- Removable cover in the side skirt of an airport dolly. Behind it are the fuses on the left side of the vehicle and other equipment on both sides, all of it sealed itself.
- Datum: the vehicle's mid-length and the ground.
- The skirt is 2 mm painted steel in two halves that meet at mid-length. Its flat band runs from 256 to 372 mm high and lies 22 mm inside the skirt's outermost face.
- Each half has an opening from 30 to 370 mm off mid-length, 278 to 352 mm high.
- M4 threads in the skirt at ±400 mm, 290 and 340 mm high.
- Nothing may stand out beyond the skirt's outermost face.
- Opened with a hand tool for service. Rain and spray. 50 a year.

Both openings can share one cover, which also bridges the seam between the skirt's halves and needs only four screws.

It is a flat plate, 1,000 mm long at the bottom and 880 mm at the top, and 86 mm high. It overlaps the openings by 6 mm above and below and stays 14 mm or more inside the flat band, clear of the skirt's bends.

The screws are 800 mm apart, so the plate has to stay flat on its own. 3 mm steel does that without folded edges. S235 takes the same paint as the skirt around it.

Plate and screw heads stand out about 5 mm, well inside the 22 mm recess, so a brush with a kerb or trolley meets the skirt first. It is laser-cut, with 4.5 mm holes. The edges are broken by 0.3 mm, because bare hands take it off.

The part in CadQuery (millimetres):

```python
"""Side hatch, drawn flat: x runs along the vehicle from its mid-length, y up from the ground and z outward from the middle of the plate's thickness.
HATCH_Y and HATCH_Z are named after the vehicle's own axes, y along it and z up."""

import cadquery as cq

BOTH = (1, -1)
CLEAR = {3: 3.4, 4: 4.5, 5: 5.5, 6: 6.6, 8: 9, 10: 11, 12: 13.5, 14: 15}  # clearance holes, ISO 273
EDGE_BREAK = 0.3  # drawn on the panels that hands meet; large blanks are brushed before folding and small ones tumbled
SHEET = 3
HATCH_Y, HATCH_Z = (500, 440), (272, 358)
HATCH_SCREWS = [(s * 400, z) for s in BOTH for z in (290, 340)]

hatch = (
    cq.Workplane("XY")
    .polyline([
        (HATCH_Y[0], HATCH_Z[0]),
        (HATCH_Y[1], HATCH_Z[1]),
        (-HATCH_Y[1], HATCH_Z[1]),
        (-HATCH_Y[0], HATCH_Z[0]),
    ])
    .close()
    .extrude(SHEET / 2, both=True)
    .edges("|Z").chamfer(4)
    .faces("|Z").edges().chamfer(EDGE_BREAK)
    # Round holes are drawn square
    .faces(">Z").workplane(origin=(0, 0, 0))
    .pushPoints(HATCH_SCREWS)
    .hole(CLEAR[4])
)

result = hatch
```
